Two gears on one side of a robot's wrist stand too far apart to mesh, and turn the same way. The part wanted runs between them.

- Both gears: module 2.5, 48 teeth, 20° pressure angle; their axes are 240 mm apart, and yours lies half way on the line between them.
- Their teeth stand 18 to 40 mm above the housing's face.
- Yours turns on a fixed pin of 25 mm, whose shoulder is 20 mm above that face and whose end is at 40. The bearing is a ball bearing 25 × 52 × 15 against the shoulder.
- Torque through the train: 59 N m for good, 110 at peak, both ways. A second train carries half as much at up to 3,000 rpm.
- It runs in an oil bath.

Each wrist has two, so plan for 3,000 a year.

Half of 240 mm is 120, so module 2.5 gives 48 teeth again. The ring is 125 across its tips and 22 wide, level with its neighbours.

At 110 N m a tooth carries 110 / 0.06 = 1.8 kN, and bends with about 1,830 / (22 × 2.5 × 0.41) = 81 MPa. An idler's teeth bend both ways in each turn, and the flanks pass at up to 19 m/s. That calls for 16MnCr5, turned, hobbed and case-hardened; honing the flanks afterwards takes out the distortion and the noise.

The two meshes push the same way, so the bearing sees 3.7 kN at peak. It sits inside the gear, right under the teeth, where the load hardly tilts it. Its seat is ground 0.012 under 52 for a tight outer ring. A lip 2 mm thick stops the ring on the housing's side, and a groove for a circlip holds it on the other. About 29 mm of solid rim remain between groove and tooth roots.

The part in CadQuery (millimetres):

```python
"""Idler."""

import math
import cadquery as cq

LEAD_IN = 0.8
BEARING_TIGHT = 0.012
B6205 = (25, 52, 15)
SEAT_6205 = B6205[1] - BEARING_TIGHT
CIRCLIPS = {20: (19, 1.2, 2.6), 25: (23.9, 1.2, 3), 52: (55, 2, -4.7), 90: (93.5, 3, -7)}
CLIP_PLAY = 0.1
MODULE = 2.5
PINION_TEETH = 48
GEAR_W = 22
BACKLASH = 0.15
GEAR_Z = 18
IDLER_SEAT = GEAR_Z + 2


def polar(r, angle):
    return r * math.cos(math.radians(angle)), r * math.sin(math.radians(angle))


def clip_groove(d, z):
    """The groove of a circlip that lies on the face at z: diameter, from, width."""
    return CIRCLIPS[d][0], z, CIRCLIPS[d][1] + CLIP_PLAY


def flank(module, teeth, r, thinned=BACKLASH):
    """The point of an involute flank of 20 degrees at radius r, for a gap that lies on +x."""
    pitch_r = module * teeth / 2

    def involute(radius):
        a = math.acos(min(1, pitch_r * math.cos(math.radians(20)) / radius))
        return math.tan(a) - a

    half_tooth = (math.pi * module / 2 - thinned) / (2 * pitch_r) + involute(pitch_r) - involute(r)
    return polar(r, math.degrees(half_tooth) - 180 / teeth)


def tip_r(teeth):
    return MODULE * (teeth / 2 + 1)


def tooth_gaps(teeth, z):
    r = MODULE * teeth / 2
    side = [flank(MODULE, teeth, radius) for radius in (r - 1.25 * MODULE, r, r + MODULE + 0.2)]
    other = [(x, -y) for x, y in side]
    gap = (
        cq.Workplane("XY", origin=(0, 0, z))
        .moveTo(*side[0])
        .threePointArc(side[1], side[2])
        .lineTo(*other[2])
        .threePointArc(other[1], other[0])
        .close()
        .extrude(GEAR_W)
        .val()
    )
    return cq.Workplane("XY").polarArray(0, 180 / teeth, 360, teeth).eachpoint(lambda loc: gap.moved(loc))


IDLER_CLIP = clip_groove(B6205[1], IDLER_SEAT + B6205[2])


def make_idler():
    blank = (
        cq.Workplane("XZ")
        .polyline([
            (23, GEAR_Z),
            (tip_r(PINION_TEETH), GEAR_Z),
            (tip_r(PINION_TEETH), GEAR_Z + GEAR_W),
            (SEAT_6205 / 2 + LEAD_IN, GEAR_Z + GEAR_W),
            (SEAT_6205 / 2, GEAR_Z + GEAR_W - LEAD_IN),
            (SEAT_6205 / 2, IDLER_SEAT),
            (23, IDLER_SEAT),
        ])
        .close()
        .revolve(360, (0, 0, 0), (0, 1, 0))
    )
    d, start, width = IDLER_CLIP
    groove = cq.Workplane("XY", origin=(0, 0, start)).circle(d / 2).extrude(width)
    return blank.cut(groove).cut(tooth_gaps(PINION_TEETH, GEAR_Z))


result = make_idler()
```
